Purpose: press a thin vacuum fork onto a robot's wrist and lead the vacuum into it.

Datum is the wrist axis and the fork's upper face (z = 0), x forward. Four M4 on a 50.8 mm circle, at 45 degrees, go through both pieces; two 3 mm dowels at (0, ±12.5) stand up 4 mm. The fork's inlet is a 2.5 mm hole at x = 25.5, to be sealed by a 4 x 1.5 O-ring. A 3 mm tube comes up at the axis and ends on a barb with a 3 mm long M3 thread. An M3 earth screw must reach the fork at x = -16.

A housing slips over everything: inside radius 29.5 mm at the rear, ceiling 13 mm above the fork in front. Two radial M2.5 at 155 and 205 degrees, z = 2.25, hold it here.

The fork carries 1 kg at x = 176.5. Make 200 a year.

Clamping and air path fit in one piece of milled 6061: a 4.5 mm plate with a small block in front. The plate spreads the four M4 over the fork. The load's 1.7 N m over their 36 mm spacing is only about 48 N, so the thickness comes from the radial M2.5 threads, which sit in the middle of its edge.

The rear follows a 29.45 mm radius, so the housing slides over it and is centred.

The block is 14 mm wide and 11 mm high, 2 mm under the ceiling. Inside it a hole from below meets one from the rear, where the barb screws in. The barb points back to the axis, and a 14 mm wide opening in the plate gives the tube room to bend over. The O-ring lies in a recess 1.2 mm deep, so the 1.5 mm cord is squeezed by 0.3 mm.

CAD program (FreeCAD, mm):

```python
"""Fork clamp. Holds the fork down, and leads the vacuum from the tube into it.
Here z = 0 is the fork's underside, 3.5 mm below the brief's datum."""

import math
import FreeCAD as App
import Part
from FreeCAD import Vector

POCKET_R = 3.2
FORK_TAG = (-16, 0)
FACE_M4_PCD = 50.8
FACE_PINS = 25
HOOD_R = 32.5
HOOD_WALL, HOOD_SCREWS_AT, HOOD_SCREW_Z = 3, (155, 205), 5.75
FORK_W = 51
FORK_T = 3.5
FEED_X = 25.5
CLAMP_T, CLAMP_BLOCK, CLAMP_BLOCK_H, BARB_Z = 4.5, (18, 33), 11, 10
THREAD = {2: (0.4, 1.6, 2.4, 3.8, 1.5), 2.5: (0.45, 2.05, 2.9, 4.5, 2), 3: (0.5, 2.5, 3.4, 5.5, 2.5), 4: (0.7, 3.3, 4.5, 7, 3),
          5: (0.8, 4.2, 5.5, 8.5, 4), 6: (1, 5, 6.6, 10, 5), 8: (1.25, 6.8, 9, 13, 6)}
FIT = 0.02
X = Vector(1, 0, 0)
Z = Vector(0, 0, 1)


def polar(r, angle):
    return r * math.cos(math.radians(angle)), r * math.sin(math.radians(angle))


def facing(way, points):
    """Places on a face whose outside lies toward way."""
    return [(Vector(*p), way) for p in points]


def circle_of(pcd, count, z, way=Z, start=0):
    return facing(way, [(*polar(pcd / 2, start + 360 * k / count), z) for k in range(count)])


def radial(r, angle, z):
    """A place on a cylinder, facing outward."""
    return Vector(*polar(r, angle), z), Vector(*polar(1, angle), 0)


def drilled(shape, places, d, depth):
    for point, way in places:
        shape = shape.cut(Part.makeCylinder(d / 2, depth, point, way * -1))
    return shape.removeSplitter()


def tapped(shape, places, m, reach):
    """Blind threads for screws that reach so far in."""
    pitch, drill = THREAD[m][:2]
    shape = drilled(shape, places, m, reach + 2 * pitch)
    return drilled(shape, places, drill, reach + 4 * pitch)


def cleared(shape, places, m, depth):
    return drilled(shape, places, THREAD[m][2], depth)


def rounded_box(length, width, height, radius, corner):
    """A box with its four upright edges rounded."""
    box = Part.makeBox(length, width, height, corner)
    return box.makeFillet(radius, [e for e in box.Edges if e.BoundBox.ZLength > height / 2])


FACE_DOWELS = [(0, y / 2) for y in (-FACE_PINS, FACE_PINS)]

r, (x0, x1), z1, top = HOOD_R - HOOD_WALL - 0.05, CLAMP_BLOCK, FORK_T + CLAMP_T, FORK_T + CLAMP_BLOCK_H

# Plate: round at the back, square at the front
w = FORK_W / 2
xa = -math.sqrt(r ** 2 - w ** 2)
a, b = Vector(xa, w, FORK_T), Vector(xa, -w, FORK_T)
back = Part.Arc(a, Vector(-r, 0, FORK_T), b).toShape()
front = Part.makePolygon([b, Vector(x1, -w, FORK_T), Vector(x1, w, FORK_T), a])
plan = Part.Face(Part.Wire([back] + front.Edges))
clamp = plan.extrude(Vector(0, 0, CLAMP_T))
clamp = clamp.makeFillet(4, [e for e in clamp.Edges
                             if e.BoundBox.ZLength > CLAMP_T / 2 and abs(e.CenterOfMass.x - x1) < 0.01])
clamp = clamp.cut(rounded_box(x0 + 8, 14, CLAMP_T, POCKET_R, Vector(-8, -7, FORK_T)))

# Block
clamp = clamp.fuse(rounded_box(x1 - x0, 14, top - z1, 2, Vector(x0, -7, z1))).removeSplitter()

clamp = drilled(clamp, facing(-Z, [(FEED_X, 0, FORK_T)]), 2.5, BARB_Z + 1.5 - FORK_T)
clamp = drilled(clamp, facing(-Z, [(FEED_X, 0, FORK_T)]), 7.2, 1.2)  # O-ring 4 x 1.5
clamp = tapped(clamp, facing(-X, [(x0, 0, BARB_Z)]), 3, 3)
clamp = drilled(clamp, facing(-X, [(x0, 0, BARB_Z)]), 2.5, FEED_X - x0)
clamp = cleared(clamp, circle_of(FACE_M4_PCD, 4, z1, start=45), 4, CLAMP_T)
clamp = drilled(clamp, facing(Z, [(*p, z1) for p in FACE_DOWELS]), 3 + FIT, CLAMP_T)
clamp = cleared(clamp, facing(Z, [(*FORK_TAG, z1)]), 3, CLAMP_T)
clamp = tapped(clamp, [radial(r, angle, HOOD_SCREW_Z) for angle in HOOD_SCREWS_AT], 2.5, 5)

result = clamp
Part.show(result)
```
